Each tube support of a hand bender swivels on a post that stands on a flat steel crossbar. Datum: the crossbar's face.

- Crossbar: 25 mm wide, 6 mm thick, with a 5.5 mm hole and, on the post's side, a counterbore 9 mm wide and 2.9 mm deep.
- Fixing: M5 x 12 button screw with a 1 mm washer, from the far side.
- Support: 12.3 mm bore, flared at the foot. Its inner ledge is 27.2 mm above its sole and needs 0.3 mm of end play under a retaining cap. The tube's axis is 14.35 mm above the sole and 18 mm above the datum.
- Cap: knurled stem 6.08 mm across and 7 mm long, pressed into the post's end.
- Load: 2.1 kN sideways at the tube's axis, from any direction.
- Four per tool, 16,000 a year; damp sites.

At 16,000 a year I cold head the post from 23MnB4 bolt steel, then drill, tap and toughen it, and plate it with 5 µm of passivated zinc, since blackening alone soon rusts on damp sites. The zinc takes 4 x 5 = 20 µm off the thread's pitch diameter, and a 6g screw leaves 24 µm free. Spigot and shank each lose 0.01 mm of play, and the cap's press gains as much.

The 12 mm shank bends most at the flange: 2.1 kN x 14.5 mm is 30 Nm, about 190 MPa with the tapped hole taken off. A 1.5 mm radius eases that corner, inside the flare of the support's bore.

The whole joint sees 38 Nm at the crossbar, so the flange is 24 mm wide, nearly the full strip. Its underside is hollowed by 0.2 mm inside 19 mm, and it therefore bears on its rim, where it resists tipping best. An 8.9 mm spigot in the counterbore centres the post and gives the screw 7.5 mm of thread.

The flange is 3.5 mm thick and the post ends at 31 mm, which gives the 0.3 mm of end play. A 6 mm hole, 8 mm deep, takes the cap.

The part in CadQuery (millimetres):

```python
"""Block post, in its sizes before zinc plating. Its flange stands on z = 0."""

import math
import cadquery as cq

POST_D, POST_L, POST_ROOT_R = 12, 31, 1.5
FLANGE_D, FLANGE_T, HOLLOW_D, HOLLOW_DEPTH = 24, 3.5, 19, 0.2  # the post's foot; hollow, so that it bears on its rim
SPIGOT_D, SPIGOT_L, POST_TAP, POST_DRILL = 8.9, 2.5, 9.5, 12.5
CAP_HOLE = 6
CAP_HOLE_DEPTH = 8
POST_SECTION = [(0, -SPIGOT_L), (SPIGOT_D / 2, -SPIGOT_L, 0.5), (SPIGOT_D / 2, HOLLOW_DEPTH), (HOLLOW_D / 2 - 0.5, HOLLOW_DEPTH), (HOLLOW_D / 2, 0), (FLANGE_D / 2, 0, 0.3),
                (FLANGE_D / 2, FLANGE_T, 0.5), (POST_D / 2, FLANGE_T, POST_ROOT_R), (POST_D / 2, POST_L, 0.5), (CAP_HOLE / 2, POST_L, 0.3),
                (CAP_HOLE / 2, POST_L - CAP_HOLE_DEPTH, 0.5), (0, POST_L - CAP_HOLE_DEPTH)]


def tan(degrees):
    return math.tan(math.radians(degrees))


def outline(corners):
    """A face through corners (u, v) or (u, v, radius)."""
    points = [c[:2] for c in corners]
    sketch = cq.Sketch().polygon([*points, points[0]])
    for u, v, radius in (c for c in corners if len(c) > 2 and c[2]):
        sketch = sketch.reset().vertices(cq.selectors.NearestToPointSelector((u, v, 0))).fillet(radius)
    return sketch.reset()


def revolved(corners):
    """A solid of revolution about z, from corners (r, z) or (r, z, radius)."""
    return cq.Workplane("XZ").placeSketch(outline(corners)).revolve(360, (0, 0, 0), (0, 1, 0))


def drilled(d, depth, tap=0, tap_depth=0):
    """A blind hole down from z = 0 with the drill's point, and its thread."""
    mouth = [(tap / 2, 0), (tap / 2, -tap_depth), (d / 2, -tap_depth)] if tap else [(d / 2, 0)]
    return revolved([(0, 0), *mouth, (d / 2, -depth), (0, -depth - d / 2 / tan(59))])


post = revolved(POST_SECTION).cut(
    drilled(4.2, POST_DRILL, 5, POST_TAP)
    .rotate((0, 0, 0), (1, 0, 0), 180)
    .translate((0, 0, -SPIGOT_L))
)

result = post
```
